Design the first segment of a prosthetic finger, 160 a year. Datum: the finger's axis at the knuckle; z runs to the tip, y to the palm side.

- Knuckle: 4 x 16 mm pin at y 1.8, z 0, through the palm's 8 mm wide tongue, radius 5.8. Swing 0 to 75°. Behind the tongue, from y -4.3 outward, an 8 mm wide block on the palm reaches to z 5.5 when the finger is open; a tunnel in it, 6.4 mm wide and out to y -7, lets the opening ring through.
- Next joint: 3 x 15 mm pin at y 0.8, z 36, held in the next segment's fork, 8.2 mm wide inside. Swing 10 to 80°.
- Closing cord: in a 2 mm tube at y 4.6 from z 18 to 29.5, both ends flared to 3.9 mm.
- Opening: a rubber ring over each joint, hooked here at z 18.5 and z 27.
- A cover snaps over the back, with 0.55 mm barbs at z 8.5 to 12.5, y 1. Its cheeks close over the knuckle pin's ends and keep the pin in.

Fingers stand at least 20 mm apart, and the cover adds 1.3 mm a side. In proof the cord pulls 62 N and the next segment 27.5 N. Sweat and rinsing.

At 160 a year this is a PETG print. It lies on its palm side, cut flat at y 7.8, so the layers run along the finger and the pull doesn't part them.

The near end is a fork with an 8.6 mm gap, 0.3 mm clear each side of the palm's tongue. Its cheeks are about 3.9 mm thick at the pin. The far end is a 7.6 mm tongue. The pin holes are drilled: 4.1 mm in the fork, where the pin sits, and 3.15 mm in the tongue, which turns on its pin.

Faces behind each pin stop the joint when open, and bevels in front stop it when closed. The rings lie in troughs sunk in the back, hooked on small lipped posts, so the cover passes over them. The tube has a 2.2 mm bore with rounded seats behind its flares. The cord's slot through the tongue is 4.4 mm wide from z 29.5 on, as at the near end, so the tube goes in with its far end already flared. A 2.2 mm slot would do for the cord, but is 1.7 mm narrower than the flare. The wider one leaves 1.6 mm of tongue on each side. Grooves in the flanks take the cover's barbs with 0.1 mm play. The body is at most 16.6 mm wide, inside the 17.4 mm that the neighbours leave.

The part in FreeCAD (millimetres):

```python
"""Proximal core."""

import math

import FreeCAD as App
import Part
from FreeCAD import Vector

GLUE = 0.1
PLAY = 0.3
LEAD_IN = 0.3
DRUM_Y, HUB_GAP, DRUM_LIP = 4, 0.4, 3.4  # a hub's back lies DRUM_Y behind the digit's axis, so its pin lies in front of it, far from the open stop
PIN_SEAT = 0.1
PIN_RUNNING = 0.15
TROUGH_WALL, HOOK_LIP = 0.8, 0.45


class KNUCKLE:
    pin, tongue, hub, groove = 4, 8, 5.8, 4.6
    horn, bevel = 15, 37.5
    hook, neck, ahead = 2.8, 1.7, 18.5


class MIDDLE_JOINT:
    pin, tongue, hub, groove = 3, 7.6, 4.8, 4
    extend, close, horn, bevel = 10, 80, 0, 40
    hook, neck, behind = 2.4, 1.7, 9


CORD_SLOT = 4.4  # lets the tube's flare through to its seat
SLEEVE_D = 2
SLEEVE_BORE = 1.2
FLARE_R = 3
FLARE_ARC = 50
MOUTH_D = 4.2
LINER_Y, LINER_PLAY, JOINT_MOUTH, BASE_MOUTH = 4.6, 0.1, 6.5, 18  # a core's tube: in front of the axis, and its ends from the pins
NOSE_L = 5.5
PROXIMAL_L = 36
DIGIT_FULL, BELLY_FULL, BELLY, PAD_Y = 3.7, 3.1, 8.6, 7.8
PROXIMAL_ROWS = [(-8, 7.9, 7.5), (0, 8.2, 7.7), (8, 8.3, 7.8), (17, 7.8, 7.7), (26, 7.2, 7.5), (34, 7.1, 7.4), (43, 7.1, 7.4)]
SHELL_PLAY = 0.1
CLIP, CLIP_Y, CLIP_W, CLIP_L = 0.55, 1, 2.4, 4
PROXIMAL_SHELL = dict(bridge=(6.5, 14.5))
ORIGIN = Vector(0, 0, 0)
X_AXIS, Y_AXIS, Z_AXIS = Vector(1, 0, 0), Vector(0, 1, 0), Vector(0, 0, 1)


def sin(angle):
    return math.sin(math.radians(angle))


def cos(angle):
    return math.cos(math.radians(angle))


def tan(angle):
    return math.tan(math.radians(angle))


def outline(corners):
    """A polygon's face."""
    points = [Vector(*c) for c in corners]
    return Part.Face(Part.makePolygon([*points, points[0]]))


def both_sides(half):
    return [*half, *[(-c[0], *c[1:]) for c in reversed(half)]]


def slot(length, width):
    """A slot's face along Y, with that length between its centres."""
    r, y = width / 2, length / 2
    return Part.Face(Part.Wire([
        Part.LineSegment(Vector(r, -y, 0), Vector(r, y, 0)).toShape(),
        Part.Arc(Vector(r, y, 0), Vector(0, y + r, 0), Vector(-r, y, 0)).toShape(),
        Part.LineSegment(Vector(-r, y, 0), Vector(-r, -y, 0)).toShape(),
        Part.Arc(Vector(-r, -y, 0), Vector(0, -y - r, 0), Vector(r, -y, 0)).toShape(),
    ]))


def across(r, width, way=1):
    """A cylinder along X, centred; its seam lies at +z, or with way -1 at -z."""
    return Part.makeCylinder(r, width, Vector(-way * width / 2, 0, 0), Vector(way, 0, 0))


def spline(points, start, end):
    """The cubic spline through points at the parameters 0, 1, 2 and so on, with exactly these end tangents."""
    last = len(points) - 1
    poles = [points[0], points[0] + start * (1 / 3), *points[1:-1], points[-1] - end * (1 / 3), points[-1]]
    # Each inner point is a weighted mean of three poles; the sweeps converge on the poles
    for _ in range(40):
        for i in range(1, last):
            before = 1 / 4 if i == 1 else 1 / 6
            after = 1 / 4 if i == last - 1 else 1 / 6
            rest = points[i] - poles[i] * before - poles[i + 2] * after
            poles[i + 1] = rest * (1 / (1 - before - after))
    curve = Part.BSplineCurve()
    curve.buildFromPolesMultsKnots(
        poles,
        [4, *[1] * (last - 1), 4],
        [float(i) for i in range(last + 1)],
        False,
        3,
    )
    return curve.toShape()


def bow(z, w, y, full):
    """Half a superellipse at height z, from (w, 0) over y to (-w, 0)."""
    points = []
    for angle in range(0, 181, 15):
        r = (abs(cos(angle)) ** full + abs(sin(angle)) ** full) ** (-1 / full)
        points.append(Vector(w * r * cos(angle), y * r * sin(angle), z))
    way = Vector(0, y * math.radians(15), 0)
    return spline(points, way, way * -1)


def bore(d, length):
    """A hole along X through a piece of that width, with a lead-in at each end."""
    r, x = d / 2, length / 2
    profile = outline(both_sides([(x + 1, 0), (x + 1, r + LEAD_IN), (x, r + LEAD_IN), (x - LEAD_IN, r)]))
    return profile.revolve(ORIGIN, X_AXIS, 360)


def core_body(rows):
    sections = [Part.Wire([bow(z, w, -h, DIGIT_FULL), bow(z, w, BELLY, BELLY_FULL)]) for z, w, h in rows]
    return Part.makeLoft(sections, True, False, False, 8)


def on_pin(hinge):
    """From a digit's axis to a joint's pin."""
    return Vector(0, hinge.hub - DRUM_Y, 0)


def trough(hinge):
    return hinge.tongue - 2 * TROUGH_WALL


def trough_cut(hinge, reach):
    """The elastic's trough behind a hub, as far as its post."""
    floor = slot(2 * (reach + PLAY), trough(hinge)).rotated(ORIGIN, X_AXIS, 90)
    return floor.translated(Vector(0, -hinge.hub, 0)).extrude(Vector(0, hinge.hub - 12, 0))


def hook(hinge):
    """The post of an elastic, standing on the trough's floor."""
    r, top = hinge.hook / 2, DRUM_Y + hinge.neck
    profile = outline([(0, 0.2 - DRUM_Y), (r, 0.2 - DRUM_Y), (r, -top), (r + HOOK_LIP, -top - 0.5), (r + HOOK_LIP, -top - 1.1), (0, -top - 1.1)])
    return profile.revolve(ORIGIN, Y_AXIS, 360)


FLARE_L = FLARE_R * sin(FLARE_ARC)


def trumpet_seat(beyond):
    """The rounded mouth that backs a trumpet, and the room beyond it."""
    centre = SLEEVE_BORE / 2 + FLARE_R
    r = centre - SLEEVE_D / 2 - LINER_PLAY
    rim, middle, throat = [
        Vector(centre + r * cos(angle), 0, r * sin(angle) - FLARE_L)
        for angle in (180 - FLARE_ARC, 180 - FLARE_ARC / 2, 180)
    ]
    room = Part.makePolygon([
        throat,
        Vector(0, 0, -FLARE_L),
        Vector(0, 0, beyond + MOUTH_D / 2),
        Vector(MOUTH_D / 2, 0, beyond),
        Vector(MOUTH_D / 2, 0, rim.z + MOUTH_D / 2 - rim.x),
        rim,
    ])
    seat = Part.Arc(rim, middle, throat).toShape()
    return Part.Face(Part.Wire([*room.Edges, seat])).revolve(ORIGIN, Z_AXIS, 360)


def cord_slot(hinge, reach, width=CORD_SLOT):
    """The open slot in which a cord crosses a joint, about its pin."""
    face = slot(10, width).translated(Vector(0, LINER_Y + DRUM_Y - hinge.hub + 5, -reach))
    return face.extrude(Vector(0, 0, 2 * reach)).cut(across(hinge.groove, hinge.tongue))


def fork_cut(hinge, width):
    """What is taken from a core's near end: all but two round cheeks, a bevel in front, and stop faces that lean back to carry the shell's prongs."""
    side = [(-12, -12 * tan(hinge.horn)), (0, 0), (12, 12 * tan(hinge.bevel)), (12, -12), (-12, -12)]
    end = outline([(-12, y, z) for y, z in side]).extrude(Vector(24, 0, 0))
    end = end.cut(across(hinge.hub, 24))
    gap = hinge.tongue + 2 * PLAY
    cut = end.multiFuse([
        across(hinge.hub + HUB_GAP, gap, -1),
        Part.makeBox(gap, 24, 12, Vector(-gap / 2, -12, -12)),
        # The elastic's trough; on each side of it the full height of the back is stop face
        trough_cut(hinge, hinge.ahead),
        Part.makeBox(trough(hinge), 12, 2 * DRUM_LIP, Vector(-trough(hinge) / 2, -12, -DRUM_LIP)),
        Part.makeBox(gap, 6, 2 * NOSE_L, Vector(-gap / 2, -hinge.hub - 6, -NOSE_L)),
        bore(hinge.pin + PIN_SEAT, width - LEAD_IN),
    ])
    return cut.translated(on_pin(hinge))


def tongue_cut(hinge, play, reach):
    """What is taken from a far end: all but a round tongue, whose back is a drum for the elastic."""
    side = [(-12, 0), (0, 0), (12, -12 * tan(hinge.close - hinge.bevel)), (12, 12), (-12, 12)]
    end = outline([(-12, y, z) for y, z in side]).extrude(Vector(24, 0, 0))
    end = end.cut(across(hinge.hub, hinge.tongue, -1))
    pieces = []
    for x in (-hinge.tongue / 2 - 4, hinge.tongue / 2 + 4):
        pieces.append(across(hinge.hub + HUB_GAP, 8).translated(Vector(x, 0, 0)))
        pieces.append(Part.makeBox(8, 12, 8, Vector(x - 4, -12, 0)).rotated(ORIGIN, X_AXIS, hinge.horn))
    pieces.append(trough_cut(hinge, hinge.behind))
    pieces.append(cord_slot(hinge, reach))
    pieces.append(bore(hinge.pin + play, hinge.tongue))
    return end.multiFuse(pieces).translated(on_pin(hinge))


def clips(rows, bridge, play=0):
    """A barb inside each cheek of a shell, or with play its groove in the core; a fingernail under the cheek frees it."""
    root, tip, ledge = rows[2][1] + 0.6, rows[2][1] - CLIP - play, CLIP_Y - play
    z = sum(bridge) / 2 - CLIP_L / 2 - 2 * play
    profile = outline([(root, ledge, z), (tip, ledge, z), (tip, CLIP_Y + 0.4 + play, z), (root, CLIP_Y + CLIP_W + play, z)])
    clip = profile.extrude(Vector(0, 0, CLIP_L + 4 * play))
    return [clip, clip.mirror(ORIGIN, X_AXIS)]


rows = PROXIMAL_ROWS
length = PROXIMAL_L
bridge = PROXIMAL_SHELL["bridge"]
near = KNUCKLE
far = MIDDLE_JOINT
mouth = BASE_MOUTH

core = core_body(rows)
core = core.cut(Part.makeBox(24, 4, 60, Vector(-12, PAD_Y, -12)))
core = core.cut(fork_cut(near, 2 * rows[1][1]))
core = core.cut(cord_slot(near, mouth, MOUTH_D + 2 * LINER_PLAY).translated(on_pin(near)))
for clip in clips(rows, bridge, SHELL_PLAY):
    core = core.cut(clip)
core = core.fuse(hook(near).translated(Vector(0, 0, near.ahead)))
core = core.cut(tongue_cut(far, PIN_RUNNING, JOINT_MOUTH).translated(Vector(0, 0, length)))
core = core.removeSplitter()

# The back runs on round the pin as far as the open stop, and fills the gap between two shells
stops = [
    f for f in core.Faces
    if isinstance(f.Surface, Part.Plane)
    and abs(f.Surface.Axis.z) > 0.9999
    and abs(f.CenterOfMass.z - length) < GLUE
]
pin = on_pin(far) + Vector(0, 0, length)
core = core.multiFuse([f.revolve(pin, Vector(-1, 0, 0), far.extend) for f in stops])
core = core.removeSplitter()

core = core.fuse(hook(far).translated(Vector(0, 0, length - far.behind)))
core = core.cut(Part.makeCylinder(
    SLEEVE_D / 2 + LINER_PLAY,
    length - JOINT_MOUTH - mouth - 2 * FLARE_L,
    Vector(0, LINER_Y, mouth + FLARE_L),
))

# The places of the core's two trumpets, with their z outward
seat = trumpet_seat(PLAY)
core = core.cut(seat.rotated(ORIGIN, X_AXIS, 180).translated(Vector(0, LINER_Y, mouth)))
core = core.cut(seat.translated(Vector(0, LINER_Y, length - JOINT_MOUTH)))

result = core.removeSplitter()
Part.show(result)
```
